Two of a quadcopter's four propellers turn anticlockwise, seen from above. This is that propeller. Datum: the face it sits on, sizes in mm.

- Seven-inch class: 178 across at most. The body's edge is 93.5 from the axis, and the next propeller's axis is 188 away.
- It sits on a flat 12 across, on a 5.0 shaft that ends 15.7 above that flat. A lock nut 7.1 high, with a flange 11.8 across, must engage fully.
- Thrust of 20 N at 22,000 rpm, from no more than 0.33 N m.
- It must run true and balanced, because the camera shares the frame.
- It strikes grass at times, and dealers sell it as a spare, so it must be cheap.
- 4,000 a year for new craft.

Twisted blades, a low price and 4,000 a year point to injection moulding. PA6-GF30 is stiff enough to hold the twist and tough enough for grass.

Three blades reach 88.8 mm radius and clear the body by 4.7 mm. The chord is 18 mm at 30 mm radius and tapers to the tip. The twist gives about 95 mm of pitch over the outer blade. Blunt 0.6 mm edges let the tool fill.

At 22,000 rpm a 2.1 g blade with its centre at 38 mm pulls 0.0021 x 0.038 x 2,304² = 424 N. Over 32 mm² at the root that is 13 MPa, before bending. The roots are therefore 3.6 mm thick and blend into the hub with 1.5 mm radii; the stress in the blend is still to be tested.

The hub is 14 mm across and 8 mm high, so the nut ends 0.6 mm below the shaft's end. Six 2 mm pockets break up its thick wall. The bore is 5.02 mm, reamed so that the propeller runs true.

The part in CadQuery (millimetres):

```python
"""Propeller CCW."""

import math
import cadquery as cq

LEAD_IN = 0.3
HUB_D, HUB_H, HUB_BORE, HUB_PARTING, HUB_DRAFT, BLADES, EDGE_LAND = 14, 8, 5.02, 4.4, 1, 3, 0.6  # blunt blade edges
POCKET_D, POCKET_PCD, POCKET_DEPTH = 2, 9.6, 6
ROOT_FILLET, SEAT_FLARE = 1.5, 25  # the roots blend into the hub, and rise from the rim of the nut's seat at this angle
BLADE_ROWS = [(4, 4.4, 5.6, -4.2, 2.8, 4, 1), (8, 5.9, 8, -5.2, 2.2, 3.6, 1.1), (13, 7.3, 9.6, -6.3, 2, 2.7, 1),
              (20, 8.1, 10.5, -7.6, 2.4, 1.9, 0.8), (30, 8.3, 10.2, -8.6, 3.5, 1.7, 0.8), (45, 8, 9.4, -8, 4.7, 1.5, 0.7),
              (60, 6.6, 8.7, -6.9, 5.3, 1.3, 0.5), (74, 4.8, 7.8, -5.1, 5.6, 1.25, 0.3), (83, 3, 6.9, -3.6, 5.7, 1.2, 0.15),
              (88.8, 1, 6.2, -2.8, 5.6, 1.15, 0.1)]


def blade_points(row, sense, skin):
    """From the leading to the trailing edge: the upper face (skin 1), the camber line (0) or the lower face (-1)."""
    r, y0, z0, y1, z1, thick, camber = row
    points = []
    for t in (0, 0.04, 0.12, 0.3, 0.5, 0.7, 0.87, 1):
        fullness = 2.2 * math.sqrt(t) * (1 - t) ** 0.65
        half = (EDGE_LAND + (thick - EDGE_LAND) * fullness) / 2
        points.append(cq.Vector(r, sense * (y0 + (y1 - y0) * t), z0 + (z1 - z0) * t + 4 * camber * t * (1 - t) + skin * half))
    return points


def blade_curve(points):
    return cq.Edge.makeSpline(points, parameters=[0, 0.07, 0.16, 0.33, 0.52, 0.71, 0.87, 1])


def blade_section(row, sense):
    upper, lower = blade_points(row, sense, 1), blade_points(row, sense, -1)
    return cq.Wire.assembleEdges([blade_curve(upper), cq.Edge.makeLine(upper[-1], lower[-1]),
                                  blade_curve(lower), cq.Edge.makeLine(lower[0], upper[0])])


sense = 1
bored = True

blade = cq.Solid.makeLoft([blade_section(row, sense) for row in BLADE_ROWS])
blades = cq.Workplane("XY").polarArray(0, 0, 360, BLADES).eachpoint(lambda loc: blade.moved(loc), True)

r, high, lean = HUB_D / 2, HUB_H + 2 * ROOT_FILLET, math.tan(math.radians(HUB_DRAFT))
hub = (
    cq.Workplane("XZ")
    .polyline([(0, 0), (r - HUB_PARTING * lean, 0), (r, HUB_PARTING), (r - (high - HUB_PARTING) * lean, high), (0, high)])
    .close()
    .revolve(360, (0, 0, 0), (0, 1, 0))
    .rotate((0, 0, 0), (0, 0, 1), 180 / BLADES)
)

prop = hub.union(blades)
prop = (
    prop.edges()
    .filter(lambda e: e.geomType() == "BSPLINE" and math.hypot(e.positionAt(0.5).x, e.positionAt(0.5).y) < r + 0.1)
    .fillet(ROOT_FILLET)
)

# the nut's seat
seat = cq.Solid.makeCone(r, r + (high - HUB_H) / math.tan(math.radians(SEAT_FLARE)), high - HUB_H, cq.Vector(0, 0, HUB_H))
prop = prop.cut(cq.Workplane(obj=seat))

if bored:  # the bore is reamed, which takes the gate away
    prop = prop.cut(cq.Workplane("XY").circle(HUB_BORE / 2).extrude(HUB_H))
    prop = prop.cut(cq.Workplane(obj=cq.Solid.makeCone(HUB_BORE / 2 + LEAD_IN, HUB_BORE / 2, LEAD_IN)))

pocket = cq.Solid.makeCone(POCKET_D / 2 - POCKET_DEPTH * lean, POCKET_D / 2, POCKET_DEPTH, cq.Vector(0, 0, HUB_H - POCKET_DEPTH))
pockets = (
    cq.Workplane("XY")
    .polarArray(POCKET_PCD / 2, 90 / BLADES, 360, 2 * BLADES)
    .eachpoint(lambda loc: pocket.moved(loc), True)
)

result = prop.cut(pockets)
```
